This part carries everything in a 900 W power supply. In mm: x from centre, y in from the exhaust face, z up from the underside; the cable wall ends at y 190.
- Host: 6-32 in the exhaust face, x/z -69/80, 69/80, -69/16, 45/6.
- Cover: inverted U, 0.8 thick, 148.8 outside, z 2 to 86; M3 at x ±60, y 5.2 and 184.8.
- Main board: underside z 4; M3 at x ±64, y 13.5, 124, 170, and at -4/110.
- Filter card: underside z 79; M3 at x -47 and -9, y 17.5; M4 earth screw at x 18.
- Inlet: cut-out 27.5 x 20 at x 43, z 56.
- Cable bushing: neck 32, slid in sideways to x 55.4, z 39.5.
- Feet: M3 at x -53 and 25, z 5.5; a 2.5 peg 6.5 further along x from each.

100 W leaves as air through the exhaust face, where no finger may enter. 3 kg, 3 g shocks. 30,000 a year.

One sheet of 0.8 mm galvanised steel makes floor, both end walls and their flanges, so the earth path through it has no joint. The exhaust face gets 707 hexagons of 3.1 mm, 59 cm² in all. That many holes suit a turret punch, followed by a brake. The hexagons stand flat to flat, with 0.9 mm of sheet between them. Corner to corner, the same open area would leave only 0.42 mm, half the sheet's thickness, and the punch would distort or tear such necks.

The cover's sides are caught between lips 5.5 mm high outside and 7 mm side flanges inside, with 0.1 mm play at each. The sides stay open, so the board slides in, and the bushing's notch runs out to one edge.

Seven bosses lift the board 3.2 mm off the floor. A clinch nut 1.4 mm high fits under each without reaching the underside. The host, foot and filter-card screws and the cover screws at the cable wall get drawn collars; with the sheet these give 1.7 mm of thread, where bare sheet gives 0.8. The top flange steps down into two tabs at z 79 for the filter card and the earth screw.

The model, in CadQuery:

```python
"""Base. Floor, exhaust wall and cable wall in one sheet."""

from math import cos, hypot, radians, sqrt, tan
import cadquery as cq

WIDTH, DEPTH, HEIGHT = 150, 190, 86
T, BEND_R, GAP = 0.8, 0.65, 0.1  # sheet, inside radius, play between the shells
BEND = BEND_R + T
LIP_X = WIDTH / 2 + 0.3  # within the ATX width's 1 mm; the lips lap a cover that has no joggle
SIDE = LIP_X - T - GAP
WALL_X, WALL_TOP = SIDE - T - GAP, HEIGHT - T
RELIEF = 1
LIP, LIP_Y, EAR_TOP = 5.5, BEND + RELIEF, 10
FLANGE, REAR_FLANGE = 9.5, 8  # the end walls' top flanges
RETURN, RETURN_Z = 7, (EAR_TOP + RELIEF, 82)  # their side flanges
ATX_HOLES = [(-69, 80), (69, 80), (-69, 16), (45, 6)]  # ATX PS/2 face, 6-32 UNC
UNC6 = 3.5
COLLAR = 0.9
M3 = 3
VENT_AF, VENT_PITCH, VENT_ROWS, VENT_COLUMNS, VENT_X = 3.1, 4, 23, 35, -69.5  # the first column keeps a thickness from the bend
VENT_FREE = 4.8  # solid sheet round the tapped holes
INLET_LAND = ((27, 38), (65, 69))
BEND_SLOTS = [(-65, -54.5), (-9.5, -2.5), (29, 51)]
SCREW_X, SCREW_Y = 60, 5.2  # a clinch nut keeps 3.7 from the slot in the bend
COVER_SCREWS = [(x, y) for y in (SCREW_Y, DEPTH - SCREW_Y) for x in (-SCREW_X, SCREW_X)]
CLINCH_HOLE = 4.2
EARTH_NUT_HOLE = 5.4
BOSS_D, BOSS_H = 8, 3.2
BOSSES = [(x, y) for y in (13.5, 124, 170) for x in (-64, 64)] + [(-4, 110)]
CLINCHED = [(x, y, BOSS_H) for x, y in BOSSES] + [(x, y, WALL_TOP - T) for x, y in COVER_SCREWS[:2]]
TAB_KNEE, TAB_TOP, TAB_END, TAB_HOLE, TAB_SLOPE = 11, 79, 24.5, 17.5, 80
TAB_LINE = [(TAB_KNEE, WALL_TOP - T / 2), (TAB_KNEE + (WALL_TOP - TAB_TOP) / tan(radians(TAB_SLOPE)), TAB_TOP - T / 2), (TAB_END, TAB_TOP - T / 2)]
FILTER_X, FILTER_HOLES, EARTH_X = -28, (-19, 19), 18
TABS = [(-59.5, -36), (-20, 30)]  # x from, to, clear of the board screws' driver
FOOT_Z = 5.5
FEET = (-53, 25)  # x; the second stands beside the harness, so that a driver reaches its screw
PEG_X = 6.5
PEG_D = 2.5
INLET_X, INLET_Z, INLET_CUT = 43, 56, (27.5, 20)
BUSH_Z, BUSH_D = 39.5, 36
BUSH_NECK = 32
BUSH_X = SIDE - T - 2 * GAP - BUSH_D / 2
NOTCH = BUSH_NECK + 2 * GAP
BUSH_WAY = (BUSH_Z - BUSH_D / 2 - 0.5, BUSH_Z + BUSH_D / 2 + 0.5)


def folded(plane, points, start, end, t=T, r=BEND_R):
    """Sheet along a middle line in a plane, bent at each corner, from start to end along the plane's normal."""
    line = [cq.Vector(*p) for p in points]
    ways = [(b - a).normalized() for a, b in zip(line, line[1:])]
    normals = [cq.Vector(-w.y, w.x) for w in ways]
    radius = r + t / 2

    # start, middle and end of each bend, with the normals there
    bends = []
    for p, u, v, n, o in zip(line[1:], ways, ways[1:], normals, normals[1:]):
        half = u.getAngle(v) / 2
        bends.append((
            (p - u * (radius * tan(half)), n),
            (p + (v - u).normalized() * (radius / cos(half) - radius), (n + o).normalized()),
            (p + v * (radius * tan(half)), o),
        ))

    def beside(place, side):
        point, normal = place
        return (point + normal * (side * t / 2)).toTuple()[:2]

    first, last = (line[0], normals[0]), (line[-1], normals[-1])
    sheet = cq.Workplane(plane).workplane(offset=start).moveTo(*beside(first, 1))
    for a, b, c in bends:
        sheet = sheet.lineTo(*beside(a, 1)).threePointArc(beside(b, 1), beside(c, 1))
    sheet = sheet.lineTo(*beside(last, 1)).lineTo(*beside(last, -1))
    for a, b, c in reversed(bends):
        sheet = sheet.lineTo(*beside(c, -1)).threePointArc(beside(b, -1), beside(a, -1))
    return sheet.lineTo(*beside(first, -1)).close().extrude(end - start)


def collars(sheet, face, places, d, height):
    """The sheet with collars, drawn from its inner face to a height along the face's normal."""
    sheet = sheet.union(face.pushPoints(places).circle((d + T) / 2).extrude(height))
    return sheet.cut(face.pushPoints(places).cylinder(2 * (COLLAR + GAP), d / 2))


def vents():
    """(x, z) of the hexagons in the exhaust wall."""
    (x0, z0), (x1, z1) = INLET_LAND
    grid = [(VENT_X + (column + row % 2 / 2) * VENT_PITCH, HEIGHT / 2 + (row - VENT_ROWS // 2) * VENT_PITCH * sqrt(3) / 2)
            for row in range(VENT_ROWS) for column in range(VENT_COLUMNS)]
    return [(x, z) for x, z in grid if not (x0 < x < x1 and z0 < z < z1) and all(hypot(x - a, z - b) > VENT_FREE for a, b in ATX_HOLES)]


m, wall_x, top = T / 2, WALL_X - BEND, WALL_TOP - T / 2
base = folded("YZ", [(FLANGE, top), (m, top), (m, m), (DEPTH - m, m), (DEPTH - m, top), (DEPTH - REAR_FLANGE, top)], -wall_x, wall_x)
base = base.union(folded("XZ", [(m - LIP_X, LIP), (m - LIP_X, m), (LIP_X - m, m), (LIP_X - m, LIP)], LIP_Y - DEPTH, -LIP_Y))

# side flanges of both walls; the bushing's way parts one of them
for y, tip in ((m, RETURN), (DEPTH - m, DEPTH - RETURN)):
    base = base.union(folded("XY", [(m - WALL_X, tip), (m - WALL_X, y), (WALL_X - m, y), (WALL_X - m, tip)], *RETURN_Z))
    base = base.union(
        cq.Workplane("XY", origin=(0, y, LIP_Y)).box(2 * WALL_X, T, EAR_TOP - LIP_Y, centered=(True, True, False))
    )
base = base.cut(
    cq.Workplane("XY", origin=(wall_x, DEPTH, BUSH_WAY[0]))
    .box(RETURN, 2 * RETURN, BUSH_WAY[1] - BUSH_WAY[0], centered=(False, True, False))
)
base = base.cut(
    cq.Workplane("XZ", origin=(BUSH_X + SIDE / 2, DEPTH, BUSH_Z)).slot2D(SIDE + NOTCH, NOTCH).extrude(T)
)

# tabs for the filter card and the earth screw
for span in TABS:
    base = base.union(folded("YZ", [(FLANGE - RELIEF, top), *TAB_LINE], *span))
base = collars(base, cq.Workplane("XY", origin=(0, 0, TAB_TOP - T)), [(FILTER_X + x, TAB_HOLE) for x in FILTER_HOLES], M3, -COLLAR)
base = base.cut(cq.Workplane("XY", origin=(EARTH_X, TAB_HOLE, TAB_TOP)).cylinder(4 * T, EARTH_NUT_HOLE / 2))

# board bosses
cone = cq.Solid.makeCone(BOSS_D / 2 + BOSS_H, BOSS_D / 2, BOSS_H)
bosses = cq.Workplane("XY").pushPoints(BOSSES).eachpoint(lambda place: cone.moved(place), True)
base = base.union(bosses.translate((0, 0, T))).cut(bosses)

# clinch nuts where the turret can't draw a collar: on the bosses, and next to the 6-32 collars
base = base.cut(cq.Workplane("XY").pushPoints(CLINCHED).cylinder(3 * T, CLINCH_HOLE / 2))
base = collars(base, cq.Workplane("XY", origin=(0, 0, WALL_TOP - T)), COVER_SCREWS[2:], M3, -COLLAR)
base = collars(base, cq.Workplane("XZ", origin=(0, T, 0)), ATX_HOLES, UNC6, -COLLAR)
base = collars(base, cq.Workplane("XZ", origin=(0, DEPTH - T, 0)), [(x, FOOT_Z) for x in FEET], M3, COLLAR)
base = base.cut(
    cq.Workplane("XZ", origin=(0, DEPTH, 0))
    .pushPoints([(x + PEG_X, FOOT_Z) for x in FEET])
    .cylinder(4 * T, PEG_D / 2 + GAP)
)
for x0, x1 in BEND_SLOTS:
    base = base.cut(
        cq.Workplane("XY", origin=(x0, 0, WALL_TOP - BEND)).box(x1 - x0, 2 * BEND, BEND, centered=(False, True, False))
    )
base = base.cut(
    cq.Workplane("XZ", origin=(INLET_X, 0, INLET_Z)).rect(*INLET_CUT).extrude(-T).edges("|Y").fillet(1)
)

vent = (
    cq.Workplane("XZ", origin=(0, BEND, 0))
    .transformed(rotate=(0, 0, 30))  # flat to flat, which leaves 0.9 of sheet between neighbours
    .polygon(6, VENT_AF, circumscribed=True)
    .extrude(2 * BEND)
    .val()
)

result = base.cut(cq.Compound.makeCompound([vent.translate(cq.Vector(x, 0, z)) for x, z in vents()]))
```
